Lifting the lid of our electrophoresis cell must cut the supply. The lid's 4 mm sockets do this by leaving fixed pins on the tank; design that pin.

Heights are from the plastic block that it stands on.
- Below: an M4 hole, tapped 12 mm deep, under a rubber washer 12 mm across, squeezed to 1.8 mm.
- Above: a flat link or solder tag, up to 1 mm thick with a 5.3 mm hole, is clamped to the pin by an M5 washer (1 mm) and nut (2.5 mm).
- Socket, lid down: nose at 12 mm, metal from 16 mm with a 4.0 mm mouth, spring fingers tightest at 20 mm.

The metal must part before the lid has risen 11 mm, while a finger is still kept out. Each socket pushes with up to 8 N going on and drags with 5 N coming off. The pin carries 100 mA at up to 600 V, in damp air above TBE buffer at 4 to 50 °C. Three per cell, 900 a year.

The tip's height decides both contact and safety. It stands 24.8 mm above the block, so the pin reaches 8.8 mm into the socket's metal and parts after 8.8 mm of lift, inside the 11 allowed. Its full diameter passes the fingers' tightest point by 3.3 mm.

I turn the pin from 8 mm hexagon brass, which cuts cleanly and conducts well, and gold-plate it against the damp. The plug is 3.95 mm across, to slip into the 4.0 mm mouth, and its tip has a 1.5 mm radius to spread the fingers gently.

The bar's hexagon stays as a flange 2.5 mm thick, for a spanner. Above it an M5 neck, 5.5 mm long, takes link, washer and nut, 4.5 mm together. They clamp metal on metal, so the contact doesn't depend on rubber or plastic. The nut slides down over the thinner plug.

Below, a 12 mm M4 stud reaches 10.2 mm into the block and doesn't bottom.

CAD program (CadQuery, mm):

```python
"""Contact pin. Solid 4 mm plug on a hexagon flange, with an M5 neck above it and an M4 stud below.
Origin under the flange, 1.8 mm above the block."""

import math

import cadquery as cq

EDGE = 0.5
PIN_L, PIN_D, PIN_TIP = 15, 3.95, 1.5
FLANGE_AF, FLANGE_H = 8, 2.5
PIN_NECK, PIN_NECK_L = 5, 5.5  # M5; its nut clamps link or tag on the flange, metal to metal
PIN_STUD = 4
PIN_STUD_L = 12

neck = (
    cq.Workplane("XY")
    .circle(PIN_NECK / 2)
    .extrude(FLANGE_H + PIN_NECK_L)
    .faces(">Z")
    .edges()
    .chamfer((PIN_NECK - PIN_D) / 2)
)
plug = (
    cq.Workplane("XY")
    .circle(PIN_D / 2)
    .extrude(FLANGE_H + PIN_NECK_L + PIN_L)
    .faces(">Z")
    .edges()
    .fillet(PIN_TIP)
)
flange = cq.Workplane("XY").polygon(6, FLANGE_AF / math.cos(math.pi / 6)).extrude(FLANGE_H)
stud = (
    cq.Workplane("XY")
    .circle(PIN_STUD / 2)
    .extrude(-PIN_STUD_L)
    .faces("<Z")
    .edges()
    .chamfer(EDGE)
)

result = neck.union(plug).union(flange).union(stud)
```
